One finger of a small gripper has no motor. It is driven through thin gear teeth and must turn freely without tilting out of line. Design the post that it turns on.

Let z = 0 be the finger's upper face. The finger is 1.5 mm aluminium with a reamed 5 mm hole. Above, at z = 11, is the inner face of a 1.5 mm cover, through which an M3 x 6 screw holds the post. Under the finger come a wave washer (bore 5.2 mm, 10 N when pressed to 0.6 mm), a plain M3 washer of 0.8 mm, and an M3 lock nut 4 mm high.

The finger swings 47 degrees. Grip and payload tilt it with up to 35 N mm. Dry indoor use; 2,000 a year.

The journal must be round and square to the face that the finger rests on. Turning gives both in one chucking. Free-cutting C360 brass turns quickly and cleanly, and nickel plating protects it.

The journal is 4.95 mm, for 0.05 mm of play in the finger. It is 2.1 mm long: 1.5 mm of finger and 0.6 mm of wave washer. The nut clamps the plain washer against its end, so the spring force doesn't depend on how hard someone tightens.

A 9 mm flange is the thrust face. With 10 N at 4.5 mm radius it resists 45 N mm, above the 35 asked.

The M3 stud is 5.8 mm long and passes the washer and nut by 1 mm. A groove at its root lets the thread run out.

Above the flange a 7 mm barrel reaches the cover. It is tapped 6 mm deep for the 4.5 mm of screw that enters.

CAD program (build123d, mm):

```python
"""Pivot sleeve."""

from build123d import *

M3 = 3
MICRO_EAR = 16.5
MICRO_EAR_T = 2
MICRO_HORN_FACE = 31.5
SHEET = 1.5
COVER_Y, SEAT_Y = -10.5, 16.5
FINGER_X = MICRO_HORN_FACE - MICRO_EAR - MICRO_EAR_T - SEAT_Y
SLEEVE_D, SLEEVE_FLANGE, SLEEVE_FLANGE_T, SLEEVE_EDGE = 7, 9, 1, 0.3
PIVOT_HOLE, PIVOT_PLAY = 5, 0.05  # reamed
WAVE_FITTED = 0.6
SLEEVE_L = -COVER_Y - SHEET - FINGER_X - SHEET
SLEEVE_JOURNAL, SLEEVE_JOURNAL_L = PIVOT_HOLE - PIVOT_PLAY, SHEET + WAVE_FITTED
SLEEVE_STUD_L, SLEEVE_RELIEF, SLEEVE_TAP, SLEEVE_DRILL = 5.8, (2.3, 1), 6, 9
ON_FLOOR = (Align.CENTER, Align.CENTER, Align.MIN)
CUT = Mode.SUBTRACT


def rounds(d, z, at=((0, 0),), mode=Mode.ADD):
    """Upright cylinders between two heights."""
    with Locations(*[(x, y, min(z)) for x, y in at]):
        Cylinder(d / 2, abs(z[1] - z[0]), align=ON_FLOOR, mode=mode)


def turned(profile, mode=Mode.ADD):
    """A profile of radii and heights, revolved about z."""
    with BuildSketch(Plane.XZ) as section:
        Polygon(*profile, align=None)
    revolve(section.sketch, Axis.Z, mode=mode)


SLEEVE_END = -SLEEVE_JOURNAL_L - SLEEVE_STUD_L


def sleeve_profile():
    """Outside of the pivot sleeve, from the stud's end; the flange's thrust face is z = 0, and the lock nut stops on the journal's end."""
    stud, journal, flange, barrel, edge = M3 / 2, SLEEVE_JOURNAL / 2, SLEEVE_FLANGE / 2, SLEEVE_D / 2, SLEEVE_EDGE
    return [(stud - edge, SLEEVE_END), (stud, SLEEVE_END + edge), (stud, -SLEEVE_JOURNAL_L), (journal - edge, -SLEEVE_JOURNAL_L), (journal, edge - SLEEVE_JOURNAL_L), (journal, 0),
            (flange, 0), (flange, SLEEVE_FLANGE_T), (barrel, SLEEVE_FLANGE_T), (barrel, SLEEVE_L - edge), (barrel - edge, SLEEVE_L)]


relief_d, relief_w = SLEEVE_RELIEF
with BuildPart() as sleeve:
    turned([(0, SLEEVE_END), *sleeve_profile(), (0, SLEEVE_L)])
    turned([(r, -SLEEVE_JOURNAL_L - z) for r, z in ((relief_d / 2, 0), (M3, 0), (M3, relief_w), (relief_d / 2, relief_w))], CUT)
    rounds(M3, (SLEEVE_L - SLEEVE_TAP, SLEEVE_L), mode=CUT)
    rounds(M3 - 0.5, (SLEEVE_L - SLEEVE_DRILL, SLEEVE_L), mode=CUT)

result = sleeve.part
```
